This is the lower shell of a vibrating floor toy, 300,000 a year, with x toward the tail and z up from the floor. It carries a 6 by 10 mm motor (axis z 10.2, front x -14.7; the weight, 3.2 mm in radius, throws 0.31 N at 150 Hz), a crosswise slide switch, 8.5 by 3.7 by 3.5 mm, lever down, at x -0.6, base z 10.1, and an LR44 cell from below at x 8.3, z 6.4, between a top spring with 1.4 mm holes at (3.7, ±3.1) and a contact plate 5.6 mm wide, 6 mm over its barbs, at x 15.8. The lid meets it at z 10.2, with 1.4 mm screws at (-4, ±4.3) and (-21.25, 0) and a 2.9 mm boss at x 17.5; the door closes it at z 5.4 with 3 mm tongues at y ±2.3.

One shell has to locate motor, switch, cell and both contacts, so I mould it in clear ABS, where ribs and seats cost nothing extra per piece. It parts at z 10.2. The core forms the seats, and the cavity reaches up from below to form the cell's pocket, so no slides are needed. Walls are 1 mm, with 1 degree of draft; the cell's pocket and the pilots have half a degree, and the contact's grooves, the studs, the tongues' windows, the step round the doorway and the openings through the floor have none. The tail is solid on both sides of the contact's notch and the lid boss's socket, about 2.6 mm thick: it cools last and may sink or hold voids, which show in clear ABS, so the first shots must be looked at there. If they show sinks or voids, the mould needs a 1 mm core pin from below on each side, at (17.1, ±2.8) and up to z 9.2, which leaves walls of about 0.7 mm round it.

The motor lies on two ribs between two bulkheads, up to 0.1 mm clear at each end; the front one is notched for the shaft's bush. Ribs grip the switch with 0.04 mm of interference a side, and two ledges carry it at z 6.6.

The pocket is 11.8 mm across at its top. A 1 mm deck bridges it 0.2 mm above the largest cell, so a dropped toy cannot crush the spring. Two 1.2 mm studs on the deck pass through the spring's holes and are heat-staked to 2 mm heads. Two grooves grip the contact plate's edges. The screw bosses have 1.1 mm pilots.

The model, in CadQuery:

```python
"""Tub."""

from math import atan2, cos, radians, sin, tan
import cadquery as cq

SIDES = (1, -1)
WALL = 1
DRAFT = 1
SLOPE = tan(radians(DRAFT))
LEAD_IN = 0.3
PLAY = 0.1  # on each side of what lies in a moulded seat
CRUSH = 0.04  # on each side of what is pressed into one
RIM_Z = 11.2
HEAD_X = -15.6
HEAD_R = 7
SEAM_Z = 10.2  # between tub and lid; the motor's axis lies in it
BELLY_Z, BELLY_ROUND = 4.1, 3.6
FLOOR_Z = 5.2  # the floor is a little thicker than the walls: it leads the melt to the nose
NOSE_X, NOSE_ROUND = -22.9, 3.9
NOSE_Y, FLANK_Y = 4.8, 6.6  # the straight flank, at the nose and at the cell
POCKET_X, POCKET_R = 8.4, 6
BULGE_R = POCKET_R + WALL
TAIL_X, TAIL_R = 16.2, 4.1
DOOR_Z = 3.1
DOOR_SEAM_Z = 5.4
DOOR_GAP = 0.2
DOOR_INSET = SLOPE * (SEAM_Z - DOOR_SEAM_Z)  # the door carries on the tub's draft
DOORWAY_R = BULGE_R - DOOR_INSET + DOOR_GAP
SILL_Z = DOOR_SEAM_Z + WALL  # the tail's floor, and the cell's underside
SILL_R = 7.9  # a step round the doorway
BORE_R = 5.9  # of the cell's pocket, at its top; it widens toward the doorway
BAY_END_X = 3.1  # the switch's room ends before it runs out into wedges
NAIL_X, NAIL_Y, NAIL_D, NAIL_TOP = 13.3, 3.7, 2.8, 9.2  # a notch on each side of the pocket, to lift a cell that sticks
TONGUE_X, TONGUE_Y, TONGUE_W, TONGUE_L = 0.7, 2.3, 3, 4  # the door's two tongues
WINDOW_TOP = SILL_Z + 2 * PLAY
MOTOR_X, MOTOR_D, MOTOR_L = -14.7, 6, 10  # x of the can's front face
MOTOR_END_X = MOTOR_X + MOTOR_L
CRADLE_Y, CRADLE_Z = 2, 8
BUSH_NOTCH_D = 2.5
SWITCH_X, SWITCH_Z = -0.6, SEAM_Z - PLAY  # the middle of its base
SWITCH_L, SWITCH_W, SWITCH_H = 8.5, 3.7, 3.5
LEVER_L = 2
LEVER_W = 1.5
SWITCH_TRAVEL = 2
SLOT_L, SLOT_W = LEVER_L + SWITCH_TRAVEL + 1, LEVER_W + 4 * PLAY  # for the SS12D00's lever
LEDGE_Y, CHEEK_Z = 2.9, 9.3  # the switch's bed
CELL_H = 5.4
CELL_TOP = SILL_Z + CELL_H
DECK_Z, DECK_Y = CELL_TOP + 2 * PLAY, 4.3
DECK_TOP = DECK_Z + WALL
LEAF_SLOT_W, LEAF_SLOT_END_X = 3.8, 11.9  # the minus leaf reaches down through it
NOTCH_X, NOTCH_W = 12.9, 2.8  # and the plus leaf through this
GROOVE_T = 0.4  # for each edge of the plus contact's plate
STUD_X, STUD_Y, STUD_D, STUD_HEAD_D, STUD_HEAD_H = 3.7, 3.1, 1.2, 2, 0.5  # heat-staked over the minus spring's ears
SCREW_L = 5
SCREW_HEAD_D = 2.7
SCREW_TIP_D = 0.3
LID_SCREW_X, LID_SCREW_Y, LID_SCREW_Z = -4, 4.3, 11.7
NOSE_SCREW_X = HEAD_X - HEAD_R + SCREW_HEAD_D / 2  # the lid's front screw: its head ends flush with the front of the toy's head, a separate moulding over the lid
PILOT_D, PILOT_POINT, TIP_ROOM = 1.1, 1, 0.5  # the blind ones end in a cone, as the screw does
CLEAR_D = 1.6
BOSS_D = 2.9
DOOR_SCREW_X = 17.5
MINUS_T = 0.12
PLUS_X = 15.8
PLUS_Z = 10.6
PLATE_W = 5.6
PLATE_H = 3.4
BARB = 0.2
LID_SCREWS = [*[(LID_SCREW_X, side * LID_SCREW_Y, LID_SCREW_Z) for side in SIDES], (NOSE_SCREW_X, 0, RIM_Z)]


def drafted(outline, start, end):
    """The outline, laid at z = start, drawn to z = end and narrowing by the draft."""
    plane = cq.Plane((0, 0, start), (1, 0, 0), (0, 0, 1 if end > start else -1))
    return cq.Workplane(plane).placeSketch(outline).extrude(abs(end - start), taper=DRAFT)


def rib(xs, ys, root, tip, edge=0.0):
    """A drafted block from z = root to z = tip, where it spans xs and ys; edge rounds all of it but the root."""
    spread = 2 * SLOPE * abs(tip - root)
    outline = cq.Sketch().rect(abs(xs[1] - xs[0]) + spread, abs(ys[1] - ys[0]) + spread)
    block = drafted(outline, root, tip)
    if edge:
        block = block.edges().filter(lambda line: abs(line.Center().z - root) > PLAY).fillet(edge)
    return block.translate((sum(xs) / 2, sum(ys) / 2, 0))


def post(at, d, root, tip, lead=0.0, flare=0.0, slope=SLOPE):
    """A round boss, peg or cored hole from z = root to z = tip, where it is d across; lead chamfers the tip, flare the root."""
    way, r_root = (1 if tip > root else -1), d / 2 + slope * abs(tip - root)
    foot = [(r_root + flare, root), (r_root, root + way * flare)] if flare else [(r_root, root)]
    crown = [(d / 2, tip - way * lead), (d / 2 - lead, tip)] if lead else [(d / 2, tip)]
    return (
        cq.Workplane("XZ", origin=(*at, 0))
        .polyline([(0, root), *foot, *crown, (0, tip)])
        .close()
        .revolve(360, (0, 0), (0, 1))
    )


def front_plan(inset=0.0):
    """The blunt nose and the two straight flanks, back to the middle of the cell."""
    corners = [
        (NOSE_X + inset, inset - NOSE_Y),
        (POCKET_X, inset - FLANK_Y),
        (POCKET_X, FLANK_Y - inset),
        (NOSE_X + inset, NOSE_Y - inset),
    ]
    return cq.Sketch().polygon([*corners, corners[0]]).vertices("<X").fillet(NOSE_ROUND - inset).reset()


def rear_plan():
    """An egg: round about the cell, with two long arcs into the round tail."""
    r, t, run = BULGE_R, TAIL_R, TAIL_X - POCKET_X
    long_r = (run**2 + r**2 - t**2) / (2 * (r - t))
    turn = atan2(run, long_r - r)  # of each long arc
    joint_x, joint_y = TAIL_X + t * sin(turn), t * cos(turn)
    mid_x, mid_y = POCKET_X + long_r * sin(turn / 2), r - long_r + long_r * cos(turn / 2)
    return (
        cq.Sketch()
        .arc((POCKET_X, r), (POCKET_X - r, 0.0), (POCKET_X, -r))
        .arc((POCKET_X, -r), (mid_x, -mid_y), (joint_x, -joint_y))
        .arc((joint_x, -joint_y), (TAIL_X + t, 0.0), (joint_x, joint_y))
        .arc((joint_x, joint_y), (mid_x, mid_y), (POCKET_X, r))
        .assemble()
    )


def belly(inset=0.0):
    """The round-bottomed front of the tub."""
    front = drafted(front_plan(inset), SEAM_Z, FLOOR_Z if inset else BELLY_Z)
    return front.faces("<Z").edges("not >X").fillet(BELLY_ROUND - inset)


def tongue_windows():
    """Where the door's tongues pass under the pocket's wall."""
    return (
        cq.Workplane(origin=(0, 0, FLOOR_Z))
        .pushPoints([(TONGUE_X - 3 * PLAY, side * TONGUE_Y) for side in SIDES])
        .box(TONGUE_L, TONGUE_W + 2 * PLAY, WINDOW_TOP - FLOOR_Z, centered=(False, True, False))
    )


def pocket():
    """The cell's room, from the doorway up to the deck."""
    return post((POCKET_X, 0), 2 * BORE_R, DOOR_SEAM_Z, DECK_Z, flare=LEAD_IN, slope=SLOPE / 2)


def deck(staked):
    """The pocket's wall, carried up in front and behind and roofed. Not staked, its studs stand straight, as they are moulded."""
    bridge = post((POCKET_X, 0), 2 * (BORE_R + WALL), SEAM_Z, DECK_TOP)
    bridge = bridge.intersect(rib((0, DOOR_SCREW_X), (-DECK_Y, DECK_Y), SEAM_Z, DECK_TOP))
    head_d = STUD_HEAD_D if staked else STUD_D
    head_h = STUD_HEAD_H if staked else STUD_HEAD_H * (STUD_HEAD_D / STUD_D) ** 2
    for side in SIDES:
        at = (STUD_X, side * STUD_Y)
        bridge = bridge.union(post(at, STUD_D, DECK_TOP, DECK_TOP + MINUS_T, slope=0))
        bridge = bridge.union(post(at, head_d, DECK_TOP + MINUS_T, DECK_TOP + MINUS_T + head_h, slope=0))
    return bridge


def tub_skin(staked=True):
    skin = (
        belly()
        .cut(post((POCKET_X, 0), 2 * DOORWAY_R, DOOR_Z, DOOR_SEAM_Z, slope=0))
        .union(drafted(rear_plan(), SEAM_Z, DOOR_SEAM_Z))
        .union(deck(staked))
        .cut(pocket())
    )
    for side in SIDES:
        skin = skin.cut(post((NAIL_X, side * NAIL_Y), NAIL_D, DOOR_SEAM_Z, NAIL_TOP, lead=LEAD_IN))
    lever_slot = (
        cq.Workplane(origin=(SWITCH_X, 0, BELLY_Z))
        .rect(SLOT_W, SLOT_L)
        .extrude(SILL_Z - BELLY_Z)
        .edges("|Z")
        .fillet(2 * PLAY)
    )
    return (
        skin.cut(tongue_windows())
        .cut(lever_slot)
        .cut(post((DOOR_SCREW_X, 0), CLEAR_D, DOOR_SEAM_Z, SILL_Z, flare=LEAD_IN, slope=0))
    )


def contact_seats():
    """The slot for the minus leaf, the notch and grooves for the plus contact, and the socket for the lid's boss."""
    groove_y = PLATE_W / 2 + BARB - CRUSH
    grooves = cq.Workplane(origin=(PLUS_X - GROOVE_T, 0, PLUS_Z - PLATE_H)).box(
        GROOVE_T, 2 * groove_y, SEAM_Z - PLUS_Z + PLATE_H, centered=(False, True, False)
    )
    return (
        rib((0, LEAF_SLOT_END_X), (-LEAF_SLOT_W / 2, LEAF_SLOT_W / 2), DECK_TOP, DECK_Z)
        .union(rib((NOTCH_X, DOOR_SCREW_X), (-NOTCH_W / 2, NOTCH_W / 2), DECK_TOP, SILL_Z))
        .union(grooves)
        .union(post((DOOR_SCREW_X, 0), BOSS_D + 2 * PLAY, SEAM_Z, SILL_Z))
        .cut(pocket())
    )


def tub_room():
    across = (-2 * BULGE_R, 2 * BULGE_R)
    front_wall, rear_wall = MOTOR_X - PLAY, MOTOR_END_X + PLAY
    switch_z = SWITCH_Z - SWITCH_H
    ease = SLOPE * (CHEEK_Z - switch_z) - CRUSH  # at the tips of the ribs that grip the switch's foot
    ledge = (SWITCH_X - WALL / 2, SWITCH_X + WALL / 2)
    # two ribs that carry the can
    can = cq.Workplane("YZ", origin=(MOTOR_X + MOTOR_L / 2, 0, SEAM_Z)).circle(MOTOR_D / 2).extrude(MOTOR_L, both=True)
    cradle = [
        rib((front_wall, rear_wall), (side * CRADLE_Y - WALL / 2, side * CRADLE_Y + WALL / 2), BELLY_Z, CRADLE_Z).cut(can)
        for side in SIDES
    ]
    # joins the belly to the pocket's wall
    sill = (
        post((POCKET_X, 0), 2 * SILL_R, BELLY_Z, SILL_Z, slope=0)
        .cut(tongue_windows())
        .union(post((POCKET_X, 0), 2 * DOORWAY_R, BELLY_Z, SILL_Z, slope=0))
    )
    # flats on the floor, where the door's tongues lie
    lands = tongue_windows().cut(post((POCKET_X, 0), 2 * DOORWAY_R, BELLY_Z, SEAM_Z, slope=0))
    room = (
        belly(WALL)
        .union(lands)
        .cut(rib((BAY_END_X, TAIL_X), across, BELLY_Z, SEAM_Z))
        .cut(post((POCKET_X, 0), 2 * BULGE_R, SILL_Z, SEAM_Z))
        .cut(sill)
    )
    # the motor's bed: a bulkhead at each end of the can, the front one notched for its bush
    for bearer in cradle:
        room = room.cut(bearer)
    for bulkhead in ((front_wall - WALL, front_wall), (rear_wall, rear_wall + WALL)):
        room = room.cut(rib(bulkhead, across, BELLY_Z, SEAM_Z))
    room = room.union(
        cq.Workplane("YZ", origin=(front_wall - WALL / 2, 0, SEAM_Z)).circle(BUSH_NOTCH_D / 2).extrude(WALL, both=True)
    )
    # the switch's bed: a ledge at each end, and a rib on each of its four sides, between which it is pressed
    for side in SIDES:
        room = room.cut(rib(ledge, (side * LEDGE_Y, side * BULGE_R), BELLY_Z, switch_z))
        room = room.cut(rib(ledge, (side * (SWITCH_L / 2 + ease), side * BULGE_R), BELLY_Z, CHEEK_Z, LEAD_IN))
    room = room.cut(rib((rear_wall + PLAY, SWITCH_X - SWITCH_W / 2 - ease), (-WALL / 2, WALL / 2), BELLY_Z, CHEEK_Z, LEAD_IN))
    room = room.cut(rib((SWITCH_X + SWITCH_W / 2 + ease, POCKET_X), (-WALL / 2, WALL / 2), SILL_Z, CHEEK_Z, LEAD_IN))
    # bosses for the lid's screws
    for *at, seat in LID_SCREWS:
        floor = seat - SCREW_L - TIP_ROOM
        point_slope = (PILOT_D - SCREW_TIP_D) / 2 / PILOT_POINT
        room = (
            room.cut(post(at, BOSS_D, BELLY_Z, SEAM_Z))
            .union(post(at, PILOT_D, SEAM_Z, floor + PILOT_POINT, flare=LEAD_IN, slope=SLOPE / 2))
            .union(post(at, SCREW_TIP_D, floor + PILOT_POINT, floor, slope=point_slope))
        )
    return room.union(contact_seats())


staked = True  # as assembled; the mould is cut from the tub with False, its studs straight

result = tub_skin(staked).cut(tub_room())
```
